- Leads room air from the hole in a fan case's top into the eye of the spinning wheel below.
- Datum: fan axis and the underside of the case's top, z = 0, z up.
- Case top: 1 mm sheet with a 146 mm hole. Four M4 screws, at the corners of a 152 mm square, come down through it from the intake guard.
- Wheel: its eye has a 132 mm bore, and the eye's upper edge is at z = -10. Ring and wheel must stay 1.5 to 3 mm apart radially and overlap by 1 to 3 mm in height.
- Flow: 0.050 m³/s. The fan has little pressure to spare.
- A hand may lean on the guard with 100 N; the guard rests on the case's top.
- Dry indoor air, 5 to 40 °C, upstream of the filter and not wiped.
- 2,000 a year.

A round, flared sheet part at 2,000 a year suits spinning, which needs one simple former instead of a pair of drawing dies. Galvanised DX51D, 0.8 mm thick, is soft enough to spin, and its zinc is sufficient in dry air that is still to be filtered.

The throat has a 126 mm bore, so its outside is 127.6 mm and clears the wheel's eye by 2.2 mm. The ring is 12 mm deep and dips 2 mm into the eye. Less air then slips back from the case to the inlet.

In the throat the air moves at 0.050 / 0.0125 = 4 m/s. A sharp edge would make the stream break away, so the mouth is rounded with 8.8 mm on the air's side. The curve ends at 71.8 mm radius, just inside the 73 mm of the hole, so the case's edge does not overhang it.

A flat flange, 232 mm across, lies against the case's top. Its four 4.5 mm holes use the guard's screws, with 8.5 mm from their centres to the rim.

The model, in CadQuery:

```python
"""Inlet ring. Here z = 0 is the throat's lower edge; the flange meets the underside of the case's top at z = 12."""

import cadquery as cq

GUARD_SCREWS = 152
THROAT_R = 63
BELL_R = 8
RING_R = 116
RING_H = 12
RING_T = 0.8
M4_CLEAR = 4.5

bend = BELL_R + RING_T
chamfer = RING_T - 0.1

ring = (
    cq.Workplane("XZ")
    .moveTo(RING_R, RING_H)
    .lineTo(THROAT_R + bend, RING_H)
    .tangentArcPoint((THROAT_R, RING_H - bend), relative=False)
    .lineTo(THROAT_R, 0)
    .lineTo(THROAT_R + RING_T - chamfer, 0)
    .lineTo(THROAT_R + RING_T, chamfer)
    .lineTo(THROAT_R + RING_T, RING_H - bend)
    .tangentArcPoint((THROAT_R + bend, RING_H - RING_T), relative=False)
    .lineTo(RING_R, RING_H - RING_T)
    .close()
    .revolve(360, (0, 0, 0), (0, 1, 0))
    .faces(">Z")
    .workplane(origin=(0, 0, 0))
    .rarray(GUARD_SCREWS, GUARD_SCREWS, 2, 2)
    .hole(M4_CLEAR)
)

result = ring
```
